A NEMA 23 stepper that turns a robot's lamp turret by belt hangs from the deck by this part, of which 30 are needed a year. Measured down from the deck's underside, the motor's face is at 16 mm and its 57 mm square body rises through a 59 × 67 mm opening, while below that face are a 38.1 mm pilot, four M5 threads on a 47.14 mm square, and a pinion with 35.7 mm flanges whose belt has its upper edge at 26 mm. The deck is 6 mm thick and has four slots for M5 screws, at ±38 mm across and ±18 mm along the belt, that let the motor move 8 mm to tension the belt; the belt pulls with about 150 N, 30.5 mm below the deck.

The motor's face lies below the deck while its body passes up through it, so the mount is a shallow channel: two feet against the deck and a thin floor under the motor.

The floor is 4 mm thick. Its M5 button heads add 2.75 mm and end 3.25 mm above the belt. A floor 4 mm thicker would put them into the belt's height.

The feet are 15 mm wide and 20 mm high, with M5 threads 14 mm deep. The belt's pull tips the mount with 150 × 30.5 = 4.6 Nm. Over the 36 mm between screw rows that is 127 N, shared by two screws.

The 38.2 mm bore centres the motor on its pilot. It is also wider than the pinion's flanges, so the pinion can be set on the shaft before the mount goes on.

It is sawn from aluminium flat bar to 90 × 60 × 20 mm. Channel, bore and holes are milled in one set-up, which keeps the motor square to the deck.

The part in CadQuery (millimetres):

```python
"""Motor mount, the way up it hangs. z = 0 is the underside of its floor, 20 mm below the deck's underside; the belt runs along y."""

import cadquery as cq

MOTOR_PILOT = 38.1
MOTOR_BOLTS = [(x, y) for x in (-23.57, 23.57) for y in (-23.57, 23.57)]  # NEMA 23
MOUNT, MOUNT_FLOOR, MOUNT_GAP, MOUNT_BOLTS = (90, 60, 20), 4, 60, [(x, y) for x in (-38, 38) for y in (-18, 18)]
MOUNT_BORE, MOUNT_BOLT_DEPTH = MOTOR_PILOT + 0.1, 14
CLEAR = {3: 3.4, 4: 4.5, 5: 5.5, 6: 6.6, 8: 9}

mount = (
    cq.Workplane("XY")
    .box(*MOUNT, centered=(True, True, False))
    .faces(">Z")
    .workplane(origin=(0, 0, 0))
    .rect(MOUNT_GAP, MOUNT[1])
    .cutBlind(MOUNT_FLOOR - MOUNT[2])
    .faces("<Z")
    .workplane(origin=(0, 0, 0))
    .hole(MOUNT_BORE, MOUNT_FLOOR)
    .faces("<Z")
    .workplane(origin=(0, 0, 0))
    .pushPoints(MOTOR_BOLTS)
    .hole(CLEAR[5], MOUNT_FLOOR)
    .faces(">Z")
    .workplane(origin=(0, 0, 0))
    .pushPoints(MOUNT_BOLTS)
    .hole(5, MOUNT_BOLT_DEPTH)
)

result = mount
```
